A vacuum oven has a square chamber, open at the front. Two equal pieces, joined gas-tight along the middle of the side walls, form its floor, ceiling and sides. Design that piece.

- Clear space inside the finished chamber: 304 × 304 mm, 508 mm long.
- Stiffening hoops, 35 mm wide, stand round the outside. Their centres are 44, 164, 284 and 404 mm behind the front rim.
- A back plate, cut to suit, closes the rear end at 508 mm.
- A rubber seal is pushed over the front rim, which must be flat once everything is joined.
- Load: 1 bar from outside, with the wall at about 300 °C in places. Keep to two thirds of proof stress.
- Inside: water and mild solvent vapour, wiped with alcohol.
- 1,200 pieces a year; no large press tools.

The wall must stay clean, weld tight and keep its strength when hot, so I choose 304 stainless. Its proof stress at 300 °C is about 110 MPa, which allows 73 MPa.

The widest unsupported strip lies between the last hoop's edge, at 421.5 mm, and the back plate: 86.5 mm. As a clamped strip in 2.5 mm sheet it sees 0.101 × 86.5² / (2 × 2.5²) = 60 MPa. Sheet of 2 mm would see 94 MPa.

The piece is a laser-cut blank with two brake bends, 309 mm wide outside and 154.5 mm high. With the joint at mid-height, both halves are the same and neither has to close round the brake's punch. The bends have an inside radius of 2.5 mm, which leaves corners that a cloth can reach. The 508 mm is the finished length: the rim is ground flat after welding, so the blank starts slightly longer.

The model, in CadQuery:

```python
"""Chamber half. Floor or ceiling with half of each side, where the seams are dressed flush; the origin is the middle of the rim."""

import cadquery as cq

BORE = 304
CHAMBER_DEPTH = 508
WALL = 2.5
OUTER = BORE / 2 + WALL
BEND = WALL  # inside radius

stock = 0


def block(half, radius):
    """Half of a square bar along X, behind the rim and below the mid-height joint, with its lower corners rounded."""
    return (
        cq.Workplane("YZ", origin=(-CHAMBER_DEPTH, 0, 0))
        .center(0, -half / 2)
        .rect(2 * half, half)
        .extrude(CHAMBER_DEPTH + stock)
        .faces("<Z")
        .edges("|X")
        .fillet(radius)
    )


result = block(OUTER, BEND + WALL).cut(block(BORE / 2, BEND))
```
